This is the outer cover for the electronics in the hollow arm of a surveillance sensor: IP65, -30 to +55 °C, full sun, 25 a year.

Datum: the arm's outer face; heights from the underside of the beam it stands on.

- The rim is 232 mm wide up to height 297, then 230 mm wide, ending in a half circle about height 347.
- M6 threads lie at 107 mm either side at heights 14, 112, 222 and 301, and at 97.5 mm at height 391.
- A gasket needs a 1 mm gap, held metal to metal.
- Leads stand out 55 mm from the face at height 105, 78 mm at 155 and 82 mm from 160 up.
- Beyond 190 mm from the face, the set no longer passes its vehicle's door.

Hands and straps will press on it, and transport brings 10 g. Every gram counts, and no mould or pattern will be paid for.

Without tooling money, and with mass critical, I mill the cover from a 6061-T6 billet. It stands 107 mm off the arm from height 215 up. Below that it slopes in to 28 mm at the base, as the lower leads need less room.

The floor is only 1.5 mm thick. Ribs 1.5 mm wide and 6 mm high divide it into cells at most 45 mm high, to stiffen it against a pressing hand. The rib at height 153 is only 4 mm high, which leaves 78 mm for a lead that stands out 77 mm there; at 6 mm it would leave 76 mm and rub on the lead. The side walls are 2 mm.

Screws through the full depth would be over 100 mm long on the upper part. Instead, ten grooves 17 mm wide run down the sides to a 13 mm flange, so M6 × 22 screws do. The grooves' long edges are rounded to R1 for the hand. Hands and straps press on the slope's side and bottom edges and on the grooves' mouths too, and would meet sharp corners there. So the slope's edges are rounded to R2, as on the upper part, and the mouths have a 1 mm chamfer.

Round each screw a 9.5 mm land stands 1 mm proud and sets the gasket's gap. Inside, the room beside the screw ridges steps down in terraces that a straight cutter can reach.

CAD program (build123d, mm):

```python
"""Side cover. Hides the tilt belt and the electronics; its floor is ribbed inside, and its ten screws lie at the ends of long grooves.

The arm's outer face is at x = -313, and the cover stands out from it toward -x; z is the height above the underside of the beam."""

import math
from build123d import *

AXIS_Z = 347  # tilt axis above the underside of the beam
GASKET_GAP = 1
LAND_D = {4: 7, 6: 9.5}  # these seats round the screws of a milled cover
CORNER_R = 10.5  # inside corners of deep pockets
CLEARANCE = {2.5: 2.9, 3: 3.4, 4: 4.5, 5: 5.5, 6: 6.6, 8: 9, 10: 11, 16: 17.5}
CAP_HEAD = {2.5: 4.5, 3: 5.5, 4: 7, 5: 8.5, 6: 10, 8: 13, 10: 16, 16: 24}
HALF = 116
THIN_WALL = 1.5
COVER_WALL = 2
ARM_LEFT = -313
BARREL_R = 115
LEDGE_Z = 297
COVER_X, COVER_KNEE, COVER_TOE, COVER_FLANGE = -420, 215, -341, 13
COVER_GROOVE, COVER_EDGE = 17, 2
GROOVE_EDGE = 1  # rounds the grooves' long edges for the hand, and chamfers their mouths
COVER_RIB_W, COVER_RIB_H, COVER_FIELD = 1.5, 6, 94  # ribs across its floor, and the half width that is clear of the screws' ridges
FLAT_RIBS, SLOPE_RIBS = (222, 261, 301, AXIS_Z, 391, 425), (28, 56, 85, 131, 160, 188)  # z on the upright part; up the slope from its toe
LOW_RIB_H = 4  # of the slope's rib at 160, which a lead passes
COVER_TERRACES = (76, 112, 186, COVER_KNEE)  # z at which the room beside the ridges steps down
COVER_SCREWS = [(side * y, z) for side in (-1, 1) for y, z in ((107, 14), (107, 112), (107, 222), (107, 301), (97.5, AXIS_Z + 44))]
WAYS = {"+x": (1, 0, 0), "-x": (-1, 0, 0), "+y": (0, 1, 0), "-y": (0, -1, 0), "+z": (0, 0, 1), "-z": (0, 0, -1)}


def spots(way, level, points):
    """Places on the face that looks that way, at that level; points give the other two coordinates in order."""
    k = "xyz".index(way[1])
    return [Location(Plane((*p[:k], level, *p[k:]), z_dir=WAYS[way])) for p in points]


def outline(*corners):
    """A face through corners (u, v) or (u, v, radius)."""
    points, edges, ends = [Vector(c[0], c[1]) for c in corners], [], []
    for k, point in enumerate(points):
        a, b = (points[k - 1] - point).normalized(), (points[(k + 1) % len(points)] - point).normalized()
        radius, half = corners[k][2] if len(corners[k]) > 2 else 0, math.acos(a.dot(b)) / 2
        ends.append((point + a * radius / math.tan(half), point + b * radius / math.tan(half)))
        if radius:
            edges.append(Edge.make_three_point_arc(ends[k][0], point + (a + b).normalized() * radius * (1 / math.sin(half) - 1), ends[k][1]))
    edges += [Edge.make_line(ends[k - 1][1], ends[k][0]) for k in range(len(ends)) if (ends[k - 1][1] - ends[k][0]).length > 1e-6]
    face = Face(Wire(edges))
    return face if face.normal_at().Z > 0 else -face


def box_face(u0, u1, v0, v1, radius=0):
    return outline(*((u, v, radius) for u, v in ((u0, v0), (u1, v0), (u1, v1), (u0, v1))))


def rounded(sketch, outer=0, inner=0):
    """The faces of a sketch with their outer and their inner corners rounded."""
    done = []
    for face in sketch.faces():
        for radius, wanted in ((outer, True), (inner, False)):
            picked = []
            for vertex in face.vertices() if radius else ():
                at = Vector(vertex)
                ways = [(e % 0) if (e @ 0 - at).length < 1e-4 else -(e % 1) for e in face.edges() if min((e @ t - at).length for t in (0, 1)) < 1e-4]
                if len(ways) == 2 and ways[0].dot(ways[1]) > -0.999 and face.is_inside(at + (ways[0] + ways[1]).normalized() * 0.1) == wanted:
                    picked.append(vertex)
            face = face.fillet_2d(radius, picked) if picked else face
        done.append(face)
    return Sketch() + done


def largest(sketch):
    return max(sketch.faces(), key=lambda face: face.area)


def cut_holes(places, steps):
    """Takes a stepped hole, given by (r, depth) from its mouth down, out of the open part at each place."""
    cutter = Solid.revolve(Plane.XZ * outline((0, 0), *((r, -depth) for r, depth in steps), (0, -steps[-1][1])), 360, Axis.Z)
    add([place * cutter for place in places], mode=Mode.SUBTRACT)


def cleared(places, d, depth, head_depth=0):
    """A clearance hole, counterbored for a socket head if that has a depth."""
    head = [((CAP_HEAD[d] + 1) / 2, 0), ((CAP_HEAD[d] + 1) / 2, head_depth)] if head_depth else []
    cut_holes(places, head + [(CLEARANCE[d] / 2, head_depth), (CLEARANCE[d] / 2, depth)])


def discs(points, d):
    return [Face(Wire.make_circle(d / 2, Plane((*p, 0)))) for p in points]


COVER_FACE = ARM_LEFT - GASKET_GAP


def groove_plan(grow=0, stretch=1):
    """The screws' grooves as (y, z), grown all round, and stretched upward as they appear on the slope; the lowest two break out of the corners."""
    r, grooves = COVER_GROOVE / 2 + grow, []
    for y, z in COVER_SCREWS:
        outward, top, half = math.degrees(math.atan2(max(z - AXIS_Z, 0), y)), (z + r) * stretch, r * stretch
        low = outline((y - math.copysign(r, y), -5), (2 * y, -5), (2 * y, top), (y - math.copysign(r, y), top, r))
        grooves.append(low if z < COVER_GROOVE else Pos(y, z * stretch) * Rot(0, 0, outward) * box_face(-r, 30, -half, half, half))
    return grooves


def groove_mouths(place, stretch=1):
    """Cutters that chamfer the grooves' mouths on one outer face; those of the other face's grooves cut only air."""
    outer, inner = ([Pos(depth, 0, 0) * place * plan for plan in groove_plan(GROOVE_EDGE - depth, stretch)] for depth in (-1, 2))
    return [Solid.make_loft([a.outer_wire(), b.outer_wire()], True) for a, b in zip(outer, inner)]


def cover_section(inset=0):
    """(y, z): it follows the arm's rim, and narrows from 232 to 230 mm inside the groove at height 301."""
    wide, slim = HALF - inset, BARREL_R - inset
    right = [(wide, inset, 0), (wide, LEDGE_Z, 0), (slim, LEDGE_Z + 10, 0), (slim, AXIS_Z + slim, slim)]
    return outline(*right, *((-y, z, r) for y, z, r in right[::-1]))


def cover_top():
    """(y, z): the section beyond the flange, with the grooves in it and their long edges rounded."""
    return largest(rounded(cover_section() - groove_plan(), GROOVE_EDGE))


def cover_room():
    ridges = [discs([p], COVER_GROOVE + (8 if p[1] < COVER_GROOVE else 2 * COVER_WALL))[0] for p in COVER_SCREWS]
    return rounded(largest(cover_section(COVER_WALL) - ridges), CORNER_R)


COVER_LEAN, SLOPE_L = math.degrees(math.atan2(COVER_TOE - COVER_X, COVER_KNEE)), math.hypot(COVER_TOE - COVER_X, COVER_KNEE)
SLOPE = Pos(COVER_TOE, 0, 0) * Rot(0, -COVER_LEAN, 0) * Location(Plane.YZ)  # on the outside of the slope: x across it, y up it, z inward
RIB_TOP = THIN_WALL + COVER_RIB_H


def cover_strip(low, high=2 * AXIS_Z):
    """The room between two heights."""
    return largest(rounded(cover_room() & box_face(-HALF, HALF, low, high), CORNER_R))


def cover_terraces():
    """The room above the ribs as (plan, from x, to x)."""
    floors = [COVER_TOE + COVER_WALL] + [COVER_X + RIB_TOP + math.ceil((COVER_KNEE - z) * math.tan(math.radians(COVER_LEAN))) + (z < COVER_KNEE) for z in COVER_TERRACES]
    return list(zip([cover_room(), *map(cover_strip, COVER_TERRACES)], [COVER_FACE, *floors], floors))


def flat_cells():
    """Between the ribs of the upright floor, as (y, z)."""
    return [cover_strip(low + COVER_RIB_W / 2, high - COVER_RIB_W / 2) for low, high in zip(FLAT_RIBS, (*FLAT_RIBS[1:], 2 * AXIS_Z))]


def slope_field():
    """The slope above its ribs."""
    bays = [box_face(COVER_WALL - HALF, HALF - COVER_WALL, low + COVER_RIB_W / 2, high - COVER_RIB_W / 2, CORNER_R) for low, high in zip(SLOPE_RIBS[::3], SLOPE_RIBS[2::3])]
    return box_face(-COVER_FIELD, COVER_FIELD, COVER_WALL, SLOPE_L - COVER_RIB_W, CORNER_R) + bays


def slope_cells():
    """Between its ribs."""
    ribs, halves = (COVER_WALL - COVER_RIB_W / 2, *SLOPE_RIBS, SLOPE_L - COVER_RIB_W / 2), (COVER_FIELD, HALF - COVER_WALL, HALF - COVER_WALL)
    return [box_face(-halves[k % 3], halves[k % 3], low + COVER_RIB_W / 2, high - COVER_RIB_W / 2, CORNER_R) for k, (low, high) in enumerate(zip(ribs, ribs[1:]))]


side = outline((COVER_FACE, 0), (COVER_FACE, 500), (COVER_X, 500), (COVER_X, COVER_KNEE), (COVER_TOE, 0))
toe = largest(box_face(COVER_TOE - 5, COVER_TOE + 5, -5, 5) - outline((COVER_FACE, 0), (COVER_X, COVER_KNEE), (COVER_TOE, 0, COVER_EDGE)))  # what rounds the slope's bottom edge
lead_bay = box_face(COVER_WALL - HALF, HALF - COVER_WALL, SLOPE_RIBS[3] + COVER_RIB_W / 2, SLOPE_RIBS[5] - COVER_RIB_W / 2, CORNER_R)  # round the low rib
terraces, cells, grooves = cover_terraces(), flat_cells(), Sketch() + discs(COVER_SCREWS, 3 * COVER_GROOVE) - cover_top()
with BuildPart() as cover:
    extrude(Plane.YZ.offset(COVER_FACE) * cover_section(), COVER_X - COVER_FACE)
    extrude(Plane.XZ * side, HALF + 1, both=True, mode=Mode.INTERSECT)
    outside = cover.faces().sort_by(Axis.X)[:2]  # the upright and the sloping face
    fillet([e for face in outside for e in face.edges() if round(e.center().Z) not in (0, COVER_KNEE)], COVER_EDGE)
    extrude(Plane.XZ * toe, HALF - COVER_GROOVE, both=True, mode=Mode.SUBTRACT)  # the lowest grooves take the corners beyond
    extrude(Plane.YZ.offset(COVER_FACE - COVER_FLANGE) * grooves, COVER_FACE - COVER_X, dir=(-1, 0, 0), mode=Mode.SUBTRACT)
    add(groove_mouths(Pos(COVER_X, 0, 0) * Location(Plane.YZ)), mode=Mode.SUBTRACT)
    add(groove_mouths(SLOPE, SLOPE_L / COVER_KNEE), mode=Mode.SUBTRACT)
    for plan, high, low in terraces:
        extrude(Plane.YZ.offset(high) * plan, high - low, dir=(-1, 0, 0), mode=Mode.SUBTRACT)
    extrude([Plane.YZ.offset(COVER_X + THIN_WALL) * cell for cell in cells], COVER_RIB_H, dir=(1, 0, 0), mode=Mode.SUBTRACT)
    extrude(SLOPE * Pos(Z=RIB_TOP) * slope_field(), HALF, mode=Mode.SUBTRACT)
    extrude(SLOPE * Pos(Z=THIN_WALL + LOW_RIB_H) * lead_bay, HALF, mode=Mode.SUBTRACT)
    extrude([SLOPE * Pos(Z=THIN_WALL) * cell for cell in slope_cells()], HALF, mode=Mode.SUBTRACT)
    extrude([Plane.YZ.offset(COVER_FACE) * land for land in discs(COVER_SCREWS, LAND_D[6])], GASKET_GAP)
    cleared(spots("+x", ARM_LEFT, COVER_SCREWS), 6, COVER_FLANGE + GASKET_GAP)

result = cover.part
```
